- Links an air cylinder's rod to the cross pin that opens and shuts two gripper jaws.
- Rod: M8 × 1.25, pointing down, with a lock nut. Datum is the nut's lower face; the rod's tip is 14 mm below it.
- Cross pin: 5 mm across, 14 mm long, 34 mm below the datum. It must not work loose.
- Jaw forks: they ride on both ends of the pin, inner faces 5.2 mm apart, and reach up to 11 mm above its axis.
- Jaw hubs: 12 mm across, centres 24 mm apart. They lie 18 mm below the pin when shut and 8 mm when open.
- Guide: a slot 14.4 mm wide in the gripper's head, along the jaws' plane. The pusher must not turn in it.
- Force: 129 N pulling shut, 154 N pushing open, every 15 s round the clock. 300 a year.

The upper end has to hold a thread and stop the rod from turning, while the lower end must slip between two forks. So a 14 mm square block runs into a thin blade.

The block fills the 14.4 mm slot with 0.2 mm a side. It is 22 mm long and takes the rod's M8 in a thread 16 mm deep. It ends 12 mm above the pin, just clear of the fork tips.

The blade is 4.8 mm thick, again 0.2 mm a side, and narrows to 10 mm so that its tip can dip between the jaw hubs. The pin is pressed into a reamed hole. Beside that hole about 6 × 4.8 mm of steel is left, which 129 N loads to only 4 MPa.

S235, milled from both sides and zinc plated, is enough, and steel keeps the pressed pin tight.

CAD program (OpenSCAD, mm):

```openscad
// Gripper pusher.

$fn = 96;
eps = 0.01;

PITCH = 1.25;  // M8
HOLDER = [32, 26];
DEAD = 60;  // ISO 6432, bore 20
GRIP_STROKE = 10;
GRIP_Z = -HOLDER[1] - DEAD - GRIP_STROKE;
JAW_Z = -178;
JAW_PIN = 5;
PRESS = JAW_PIN - 0.02;  // reamed seat of the pin
JAW_CAM = 18;  // the cross pin stands this far above the pivots: 50 N a jaw on an 8 mm sprue
PUSHER = [14, 14, 22];
PUSHER_Z = GRIP_Z - 30;
PUSHER_BLADE = [10, 4.8];

wide = PUSHER[0];
thick = PUSHER[1];
high = PUSHER[2];
blade = PUSHER_BLADE[0];
thin = PUSHER_BLADE[1];
pin = JAW_Z + JAW_CAM - PUSHER_Z;
tip = pin - blade / 2;
corner = 4;

// Blind threads, down from the origin; the core hole runs three pitches deeper.
module tap(size, pitch, depth) {
    core = round((size - pitch) * 10) / 10;
    translate([0, 0, -depth])
        cylinder(d = size, h = depth + eps);
    translate([0, 0, -depth - 3 * pitch])
        cylinder(d = core, h = depth + 3 * pitch + eps);
}

// The blade tapers below the block and ends in two rounded corners.
module outline() {
    lean = atan((wide - blade) / 2 / (-high - tip));
    x = blade / 2 - corner * (1 / cos(lean) - tan(lean));
    hull() {
        translate([-wide / 2, -high])
            square([wide, high]);
        for (side = [-1, 1])
            translate([side * x, tip + corner])
                circle(corner);
    }
}

difference() {
    union() {
        rotate([90, 0, 0])
            linear_extrude(thin, center = true)
                outline();
        translate([-wide / 2, -thick / 2, -high])
            cube([wide, thick, high]);
    }
    tap(8, PITCH, 16);
    translate([0, 0, pin])
        rotate([90, 0, 0])
            cylinder(d = PRESS, h = thin + 2 * eps, center = true);
}
```
